We need a nut to hold the two rear bearings on the shaft of a router spindle motor. It clamps their inner rings, with a spacer between, against a shoulder on the shaft.

Measure from the outer face of the last bearing. The inner ring there is 20 mm in the bore and 27.2 mm outside; a seal starts just beyond it, sunk 0.3 mm. The shaft's M20 x 1 thread runs from 1.5 to 10.2 mm behind that face, and we will cut it to whichever hand you ask for. A cover, fitted later, leaves a space 35 mm across and 11 mm long. While you tighten the nut, a 42 mm bore surrounds it to a height of 10 mm, open at the end.

Springs push 150 N through the bearings onto the nut. The shaft runs up to 24,000 rpm, clockwise seen from the nut's end, and is balanced to G1. The nut must come off for bearing changes. We build 2,000 a year.

The thread is left-hand. As the shaft speeds up clockwise, the nut's inertia holds it back, and on a left-hand thread that tightens it. Run-down acts the other way, so threadlocker goes on as well.

The nut is turned from C45 and blackened. Its pressing face is ground on a threaded mandrel, which makes it square to the thread; a skewed face would tilt the inner rings and bend the shaft. That face is 26 mm across, inside the ring's 27.2 mm, so it stays off the seal. A cone then opens to the full 32 mm over 2 mm of length, leaving 1.5 mm a side in the cover.

At 10 mm long the nut has about 8 mm of engaged thread, plenty for 150 N, and stays 1 mm short of the cover.

A hook spanner cannot reach the rim inside the 42 mm bore. Four 3 mm holes, 4 mm deep, in the end face take a pin spanner instead. On a 26 mm circle they leave 1.5 mm of metal on either side.

The part in OpenSCAD (millimetres):

```openscad
// Rear lock nut.

$fn = 96;

REAR_BORE = 20;
REAR_SHOULDER = 25;
REAR_NUT_D = 32;
REAR_NUT_L = 10;
SPANNER_CIRCLE = 26;
SPANNER_HOLE = 3;
SPANNER_DEEP = 4;

CHAMFER = 0.3;
eps = 0.01;


// A turned piece, from corners [diameter, z].
module revolved(corners) {
    rotate_extrude()
        polygon([for (p = corners) [p[0] / 2, p[1]]]);
}

module drilled(d, depth) {
    revolved([[0, -depth - 0.3 * d], [d, -depth], [d, eps], [0, eps]]);
}


difference() {
    revolved([
        // outside, z rising
        [REAR_SHOULDER + 1, 0],
        [REAR_NUT_D, 2],
        [REAR_NUT_D, REAR_NUT_L - CHAMFER],
        [REAR_NUT_D - 2 * CHAMFER, REAR_NUT_L],
        // inside, z falling
        [REAR_BORE + 2 * CHAMFER, REAR_NUT_L],
        [REAR_BORE, REAR_NUT_L - CHAMFER],
        [REAR_BORE, CHAMFER],
        [REAR_BORE + 2 * CHAMFER, 0]
    ]);

    // for a pin spanner
    for (a = [0 : 90 : 270])
        rotate([0, 0, a])
            translate([SPANNER_CIRCLE / 2, 0, REAR_NUT_L])
                drilled(SPANNER_HOLE, SPANNER_DEEP);
}
```
